This is the backbone of a robot hand inside a soft glove; we build left and right hands, 200 in all a year. Datum: the upper of two M3 holes in the forearm spar, 15 mm apart down the arm. The spar ends 22 mm below the datum. Sizes are across (thumb side minus) and down.

Knuckles: (−27.5, 127), (−11, 130), (5.5, 128), (22, 121). Each finger servo lies flat on the part, with M2 threads 7 mm to the plus side of its knuckle, 15 and 27 mm above it. Beside each knuckle stands a 2 mm steel lug, from 1.8 to 3.8 mm on the minus side, with a tab 5 mm tall that ends level with the knuckle. The thumb servo has M2 threads at (3, 68) and (15, 68).

Hand and payload press with 8.5 N, square to the palm, at 110 mm down. The wrist opening is an oval 30 × 34 mm.

All five servos that it carries lie on one face, so a flat plate does the job. Structural steel S355 lets the lugs be welded in, and it is stiff enough at 2 mm to leave the glove's thickness to the servos.

The neck is 18 mm wide to pass the wrist. At the lower spar hole the moment is 8.5 × 95 = 808 N mm. On (18 − 3.4) × 2²/6 = 9.7 mm³ that is 83 MPa. Below the wrist the plate widens to 63.5 mm to reach all four knuckles.

Laser cutting gives every hole and slot in one pass. The lug slots are 2.2 × 5.2 mm, 0.1 mm clear all round, so the slots themselves locate three of the lugs for welding. The index finger's slot opens through the edge, since its lug stands right there, and so doesn't hold it on the outer side: clamp that lug against the slot's inner wall while it is tacked. There it stands 0.1 mm nearer its finger, no more than the play in the other slots allows. The plate has no bends or countersinks, so one blank serves both hands: the lugs simply go in from the other face.

CAD program (FreeCAD, mm):

```python
"""Palm plate. y runs across and z up; the brief's datum lies at y = 0, z = -370."""

import math
import FreeCAD as App
import Part
from FreeCAD import Vector

X = Vector(1, 0, 0)
CLEARANCE = {2: 2.4, 2.5: 2.9, 3: 3.4, 4: 4.5, 5: 5.5, 6: 6.6, 8: 9}
FINGER_SERVO = (6, 5, 34)  # half thickness, half width along its axis, length above the axis
FINGER_HOLES = [(0, 15), (0, 27)]
FLANGE_RISE = 0.4
SPAR_X = 10.5
TANG_SCREWS = [(0, -370), (0, -385)]
PALM_T = 2
KNUCKLE_X = 2.5
FINGER_PITCH = 16.5
PALM_PLATE = [(9, -362, 4), (9, -420, 10), (19, -432, 10), (32.5, -460, 8), (32.5, -482, 4), (26, -495, 4), (8, -502, 4), (-18, -503, 4), (-31, -500.5, 1), (-31, -489, 2), (-25.5, -485, 3), (-25, -466, 10), (-9, -432, 10), (-9, -362, 4)]
FINGERS = [(name, FINGER_PITCH * k - 27.5, *rest) for k, (name, *rest) in
           enumerate([("index", -497, "ring", 1), ("middle", -500, "middle", 2), ("ring", -498, "ring", 5), ("little", -491, "little", 8)])]  # name, y, knuckle z, size, degrees of curl at rest
BONE_T = 1.5
BONE_GAP = 0.1
SERVO_Y = BONE_GAP + BONE_T + FLANGE_RISE + FINGER_SERVO[1]
LUG_Y = -1.8
LUG_TAB = (0, 5)
SWING_AT = (KNUCKLE_X, -12, -438)


def figure(points, x):
    """A face square to x from rounded corners (y, z, radius)."""
    corners = [Vector(x, y, z) for y, z, _ in points]
    arcs = []
    for k, here in enumerate(corners):
        radius = points[k][2]
        back = (corners[k - 1] - here).normalize()
        on = (corners[(k + 1) % len(corners)] - here).normalize()
        half = back.getAngle(on) / 2
        reach = radius / math.tan(half)
        middle = (back + on).normalize() * (radius * (1 / math.sin(half) - 1))
        arcs.append((here + back * reach, here + middle, here + on * reach))
    edges = []
    for k, (enter, middle, leave) in enumerate(arcs):
        start = arcs[k - 1][2]
        if (enter - start).Length > 1e-5:
            edges.append(Part.LineSegment(start, enter).toShape())
        edges.append(Part.Arc(enter, middle, leave).toShape())
    return Part.Face(Part.Wire(edges))


def holes(centres, diameter, start, end):
    """Cylinders along x, to be cut away."""
    return [Part.makeCylinder(diameter / 2, end - start, Vector(start, y, z), X) for y, z in centres]


def finger_servo_screws(y, z):
    return [(y + SERVO_Y, z + up) for _, up in FINGER_HOLES]


def swing_servo_screws():
    return [(SWING_AT[1] + along, SWING_AT[2]) for _, along in FINGER_HOLES]


def make_palm_plate():
    """With the lugs on its other side, it serves the right hand."""
    plate = figure(PALM_PLATE, SPAR_X - PALM_T).extrude(X * PALM_T)
    tools = holes(TANG_SCREWS, CLEARANCE[3], 0, 20)
    tools += holes([c for _, y, z, *_ in FINGERS for c in finger_servo_screws(y, z)] + swing_servo_screws(), CLEARANCE[2], 0, 20)
    tools += [Part.makeBox(20, PALM_T + 0.2, LUG_TAB[1] - LUG_TAB[0] + 0.2,
                           Vector(0, y + LUG_Y - PALM_T - 0.1, z + LUG_TAB[0] - 0.1)) for _, y, z, *_ in FINGERS]
    return plate.cut(tools)


result = make_palm_plate()
Part.show(result)
```
